This part holds the tail pulley of a conveyor side belt and is pulled or pushed by an M8 screw to tension the belt.

Datum: the pulley's axle, at mid height. The axle is 14.97 mm across and upright. Pulley and washers stack to 45 mm on it, and the pulley is 80 mm in diameter. The screw lies at mid height, square to the axle, on the side facing the drive pulley. Its hexagon head, 5.3 mm high, is next to the pulley, and a nut 13 mm across clamps it from the other side.

All this slides between two beam flanges whose inner faces are 52 mm apart. The belt's two runs pass 36 mm either side of the screw's line.

The belt pulls the axle towards the drive with up to 800 N. Indoors, dusty. Each machine has two belts: 120 pieces a year.

A strip bent into a U does the whole job: two arms for the axle and a back for the screw. It is S235, 3 mm thick, laser-cut and zinc-plated, with both bends the same way.

The arms stand 45 mm apart inside, the height of the pulley's stack. Outside that makes 51 mm, so 0.5 mm is free at each flange.

The back's inner face is 49 mm from the axle. The screw head takes 5.3 of that and the pulley 40, leaving 3.7 mm.

Width is 30 mm, well between the belt's runs. Each arm carries 400 N, 24 mm from the screw's line. Beside the nut, bending is 400 x 17.5 / (30 x 3² / 6) = 156 N/mm², under 235. A 2 mm strip would see 340 and yield.

The holes are 15.3 mm for the axle and 9 mm for the screw.

The model, in CadQuery:

```python
"""Idler fork."""

import cadquery as cq

FORK_REACH = 52
FORK_T = 3
IDLER_H = 43

FORK_W, FORK_Z = 30, IDLER_H / 2 + 1 + FORK_T / 2
FORK_L = FORK_REACH + FORK_W / 2

outside = (
    cq.Workplane("XY", origin=(-FORK_REACH, 0, 0))
    .box(FORK_L, FORK_W, 2 * FORK_Z + FORK_T, centered=(False, True, True))
    .edges("|Y and <X")
    .fillet(2 * FORK_T)
)
inside = (
    cq.Workplane("XY", origin=(FORK_T - FORK_REACH, 0, 0))
    .box(FORK_L, FORK_W + 2, 2 * FORK_Z - FORK_T, centered=(False, True, True))
    .edges("|Y and <X")
    .fillet(FORK_T)
)

fork = (
    outside.cut(inside)
    .cut(cq.Workplane("XY").circle(15.3 / 2).extrude(2 * FORK_Z, both=True))
    .cut(cq.Workplane("YZ").circle(9 / 2).extrude(2 * FORK_REACH, both=True))
)

result = fork
```
